The rear end of a slim spindle motor needs a bearing seat that also lets air and wires through. Distances are from the barrel's rear end.

- Barrel: 34 mm bore, 40 mm outside. Three M3 countersunk screws enter from its side, 11.5 mm ahead of the end, 120° apart.
- Bearing: 8 × 22 × 7 mm, front face 25 mm ahead. Its outer ring slides lengthwise as the shaft warms. A wave washer, 1.2 mm high as fitted, pushes it forward with 30 N. The side load is 16 N.
- Shaft: ends 17 mm ahead, turning at 30,000 rpm.
- Tail cover: 34 mm bore, sits on a 40 mm face 3 mm behind the end; three M3 screws lengthwise on a 28 mm circle.
- Wires: three motor leads of 1.4 mm pass to a snap-in socket, 10 × 5 mm and 12 mm long, with a flange 12 mm wide at its front end, facing rearward through a wall of 7 mm, with slack to store. An M3 earth screw is needed.
- Cooling air passes forward.
- 600 a year.

The bearing must line up with the front ones and slide freely. The seat is therefore a plug with a 33.99 mm spigot, 26 mm long, in the barrel's bore. The bearing's bore, 22.005 mm, is ground in one holding with it. Stainless 420 can be induction hardened there, so the sliding ring does not wear its seat.

The bore is 9.2 mm deep: 1 mm of lead, 7 of bearing and 1.2 of washer. Behind it, a 17 mm recess clears the shaft's end.

Wires cannot be threaded past a bearing with their socket on. So a 5 mm channel is open along the side, leaving 1.5 mm of wall round the bearing, and leads to a bay of 17 × 14 mm. From there the socket is pushed rearward into its window, and the slack folds up behind it.

Four 3.5 mm holes carry the air. A 3 mm collar stops the seat on the barrel, and a 4 mm pilot centres the cover. It is turned, milled and tapped soft, then hardened and ground.

The model, in OpenSCAD:

```openscad
/*
Rear bearing seat.

It is built about z, which points rearward from its front face; the barrel's rear end is at z = 26.
Names that end in _X are places along the whole spindle, where the barrel's rear end is at 97.5.
*/

$fn = 96;
eps = 0.01;

SEAM = 0.2;
EDGE = 0.3;
LEAD = 0.5;
LAPPED = 0.01;
SLIP = 0.02;
RUN = 0.05;
PILOT = 0.1;  // play of the socket in its window
PITCH = 0.5;  // M3
BARREL_X = -65.5;
BARREL_D = 40;
BARREL_L = 163;
HOLDER_SPIGOT = 26;
HOLDER_COLLAR = 3;
HOLDER_PILOT = 4;
HOLDER_RECESS_D = 17;
HOLDER_RECESS_L = 2.5;
COLLAR_X = BARREL_X + BARREL_L;
HOLDER_X = COLLAR_X - HOLDER_SPIGOT;
HOLDER_L = HOLDER_SPIGOT + HOLDER_COLLAR + HOLDER_PILOT;
HOLDER_SCREW_X = 86;
HOLDER_SCREW_TAP = 6.5;
WAY_D = 3.5;  // for air
WAY_ANGLES = [90, 150, 210, 270];
// the stator's leads and their socket are laid in from the side
SOCKET_R = 13.2;
CHANNEL_W = 5;
CHANNEL_R = 12.5;
BAY_W = 17;
BAY_R = 10.5;
BAY_L = 14;
TAIL_SCREWS = 3;
TAIL_SCREW_PCD = 28;
TAIL_SCREW_ANGLE = 60;
TAIL_TAP = 9.5;
EARTH_AT = [-4, 0];
EARTH_TAP = 5.5;
REAR_BEARING = [8, 22, 7];
STATOR_D = 34;
REAR_BEARING_X = HOLDER_X + 1;
WAVE_HIGH = 1.2;
HOLDER_BORE_L = REAR_BEARING_X + REAR_BEARING[2] + WAVE_HIGH - HOLDER_X;
SOCKET_W = 10;
SOCKET_T = 5;

// Depth of the core hole under a blind thread.
function drill_depth(tap_depth) = tap_depth + 1.5 * PITCH;

JOURNAL_OVER = 0.005;  // H5 round the bearing's outer ring, which slides
HOLDER_TAIL_Z = HOLDER_SPIGOT + HOLDER_COLLAR;

HOLDER_ANGLES = [for (i = [0 : TAIL_SCREWS - 1]) TAIL_SCREW_ANGLE + 360 * i / TAIL_SCREWS];

// The section that is revolved about z.
module half_section() {
    spigot_r = (STATOR_D - LAPPED) / 2;
    collar_r = (BARREL_D - SLIP) / 2;
    pilot_r = (STATOR_D - RUN) / 2;
    bore_r = (REAR_BEARING[1] + JOURNAL_OVER) / 2;
    recess_r = HOLDER_RECESS_D / 2;
    polygon([
        [spigot_r - LEAD, 0],
        [spigot_r, LEAD],
        [spigot_r, HOLDER_SPIGOT],
        [collar_r - SEAM, HOLDER_SPIGOT],
        [collar_r, HOLDER_SPIGOT + SEAM],
        [collar_r, HOLDER_TAIL_Z - EDGE],
        [collar_r - EDGE, HOLDER_TAIL_Z],
        [pilot_r, HOLDER_TAIL_Z],
        [pilot_r, HOLDER_L - LEAD],
        [pilot_r - LEAD, HOLDER_L],
        [0, HOLDER_L],
        [0, HOLDER_BORE_L + HOLDER_RECESS_L],
        [recess_r, HOLDER_BORE_L + HOLDER_RECESS_L],
        [recess_r, HOLDER_BORE_L],
        [bore_r, HOLDER_BORE_L],
        [bore_r, EDGE],
        [bore_r + EDGE, 0]
    ]);
}

// A place on a round piece, with its z pointing outward.
module radial(angle, r, z) {
    rotate([0, 0, angle]) translate([r, 0, z]) rotate([0, 90, 0]) children();
}

// A hole downward from the origin.
module blind(d, depth) {
    translate([0, 0, -depth]) cylinder(d = d, h = depth + eps);
}

// A blind M3 thread with its core hole.
module tapped(depth) {
    blind(3, depth);
    blind(3 - PITCH, drill_depth(depth));
}

// Channel for the leads.
module channel() {
    translate([CHANNEL_R, -CHANNEL_W / 2, HOLDER_SPIGOT])
        mirror([0, 0, 1])
            cube([STATOR_D, CHANNEL_W, HOLDER_SPIGOT + eps]);
}

// Bay from which the socket is pushed into its window.
module bay() {
    radial(0, BAY_R, HOLDER_SPIGOT - BAY_L / 2)
        linear_extrude(STATOR_D)
            offset(r = CHANNEL_W / 2)
                square([BAY_L - CHANNEL_W, BAY_W - CHANNEL_W], center = true);
}

// Window for the socket.
module window() {
    w = SOCKET_W + PILOT;
    t = SOCKET_T + PILOT;
    translate([SOCKET_R, 0, HOLDER_SPIGOT - 1])
        linear_extrude(HOLDER_L - HOLDER_SPIGOT + 1 + eps)
            hull()
                for (y = [-1, 1])
                    translate([0, y * (w - t) / 2]) circle(d = t);
}

difference() {
    rotate_extrude() half_section();

    channel();
    bay();
    window();

    translate([EARTH_AT[0], EARTH_AT[1], HOLDER_L]) tapped(EARTH_TAP);

    for (angle = HOLDER_ANGLES) {
        rotate([0, 0, angle])
            translate([TAIL_SCREW_PCD / 2, 0, HOLDER_L])
                tapped(TAIL_TAP);
        radial(angle, STATOR_D / 2, HOLDER_SCREW_X - HOLDER_X)
            tapped(HOLDER_SCREW_TAP);
    }

    for (angle = WAY_ANGLES)
        rotate([0, 0, angle])
            translate([TAIL_SCREW_PCD / 2, 0, -eps])
                cylinder(d = WAY_D, h = HOLDER_L + 2 * eps);
}
```
